This is the bottom half of a car's rear axle centre. It holds the oil under the ring gear and joins the two axle tubes. Positions are from the axle line and the car's middle.

- Tubes: 76.1 mm across, on the axle line, inner ends 175 mm from the middle. Each brings in up to 3,660 N m of bending.
- In front, the gear case's ring lies against it 32 mm ahead. The ring is an oval 306 mm wide and 282 mm high.
- Behind, a cover with an oval rim, 306 x 262 mm, lies against it 43.2 mm back.
- Ring gear: 228.6 mm across, 30 mm wide, centred 36 mm left; it reaches through the back into the cover.
- A name plate starts 306 mm from the middle.
- The top half meets it at axle height and is welded to it.
- 1,500 a year, and as many top halves, which meet the same tubes, ring and cover.

Top and bottom meet the same tubes, ring and cover, so I make the half symmetrical left to right; turned over, the same pressing serves as the top. It is an open channel of 5 mm S355, laser-cut, pressed and trimmed, with no undercut. The outside corners are 15 mm, three thicknesses, and grow until the section is a round neck.

The underside has a radius of 141 mm, to match the ring, and rises at 26° to the necks. These end 292 mm from the middle, so each tube laps 117 mm. Welds at the neck's mouth and the tube's inner end then share the bending as a couple of 3,660 / 0.117 = 31 kN. The neck leaves 0.15 mm round the tube.

The rear opening is an oval of 116 mm radius, which lets the gear through and leaves 15 mm under the cover's rim. Along the underside 10 mm of that is flat; the outer 5 mm rounds away with the corner, and the weld must fill the 0.9 mm left at the rim's edge. The front is trimmed flat at 32 mm for the ring.

The part in FreeCAD (millimetres):

```python
"""Lower shell, drawn upside down: z runs down from the axle line, y to the car's front and x to its left."""

import FreeCAD as App
import Part
from FreeCAD import Vector
from math import cos, radians, sin, sqrt, tan

TUBE_D = 76.1  # the stock size next to 3 inch
TUBE_R = TUBE_D / 2
SHELL_T = 5
SEAM_GAP = 0.15
SHELL_END, OVAL_X, SHELL_R, SHOULDER_ANGLE, BLEND_R = 292, 22, 141, 26, 60
NECK_PLAY = 0.15  # the halves close on the tubes, and the seam takes up their scatter
NECK_R = TUBE_R + NECK_PLAY + SHELL_T
CORNER_R, CORNER_GROWS = 15, (90, 275)
REAR_OPENING_R = 116
RING_Y = 32
RING_PLAY = 0.2
RING_OVAL_X = 12


def oval(r, x=OVAL_X, y=0):
    edges = [
        Part.makeLine(Vector(-x, y, r), Vector(x, y, r)),
        Part.Arc(Vector(x, y, r), Vector(x + r, y, 0), Vector(x, y, -r)).toShape(),
        Part.makeLine(Vector(x, y, -r), Vector(-x, y, -r)),
        Part.Arc(Vector(-x, y, -r), Vector(-x - r, y, 0), Vector(-x, y, r)).toShape(),
    ]
    return Part.Face(Part.Wire(edges))


def ridge(x, inset=0):
    """Height of the shell's back at x, or of a line that runs inset below it."""
    a, r, u = radians(SHOULDER_ANGLE), SHELL_R - inset, max(abs(x) - OVAL_X, 0)
    to_neck = (SHELL_R - NECK_R * cos(a)) / sin(a) + BLEND_R * tan(a / 2) - u
    if u < r * sin(a):
        return sqrt(r**2 - u**2)
    if to_neck > (BLEND_R + inset) * sin(a):
        return (r - u * sin(a)) / cos(a)
    return NECK_R + BLEND_R - sqrt((BLEND_R + inset) ** 2 - max(to_neck, 0) ** 2)


def corner(x, side, flat, low, top):
    """A quarter circle, stretched to run from (side, low) to (flat, top) in the section at x."""
    quarter = Part.Arc(
        Vector(1, 0, 0), Vector(sqrt(0.5), sqrt(0.5), 0), Vector(0, 1, 0)
    ).toShape()
    stretch = App.Matrix(
        0, 0, 1, x,
        side - flat, 0, 0, flat,
        0, top - low, 0, low,
        0, 0, 0, 1,
    )
    return quarter.transformGeometry(stretch)


def shell_form(inset, reach=SHELL_END + 20, skirt=10):
    """The solid inside one skin of a shell half. Its corners grow until the section is the round neck."""
    sections = []
    for k in range(-20, 21):
        x = reach * k / 20
        grown = min(max((abs(x) - CORNER_GROWS[0]) / (CORNER_GROWS[1] - CORNER_GROWS[0]), 0), 1)
        r = CORNER_R + (NECK_R - 1 - CORNER_R) * sin(radians(90 * grown)) ** 2
        side, flat, top, low = NECK_R - inset, NECK_R - r, ridge(x, inset), ridge(x, r)
        points = [(-side, low), (-side, -skirt), (side, -skirt), (side, low)]
        edges = [
            Part.makeLine(Vector(x, *p), Vector(x, *q))
            for p, q in zip(points, points[1:])
        ]
        edges.append(corner(x, side, flat, low, top))
        edges.append(Part.makeLine(Vector(x, flat, top), Vector(x, -flat, top)))
        edges.append(corner(x, -side, -flat, low, top))
        sections.append(Part.Wire(edges))
    return Part.makeLoft(sections, True, False, False, 8)


def make_lower_shell():
    blank = Part.makeBox(
        2 * SHELL_END, 4 * NECK_R, 2 * SHELL_R, Vector(-SHELL_END, -2 * NECK_R, SEAM_GAP / 2)
    )
    return (
        shell_form(0)
        .common(blank)
        .cut(shell_form(SHELL_T))
        .cut(oval(REAR_OPENING_R).extrude(Vector(0, -2 * NECK_R, 0)))
        # the ring lies on the trimmed edge, above and below
        .cut(oval(SHELL_R + RING_PLAY, RING_OVAL_X, RING_Y).extrude(Vector(0, NECK_R, 0)))
    )


result = make_lower_shell()
Part.show(result)
```
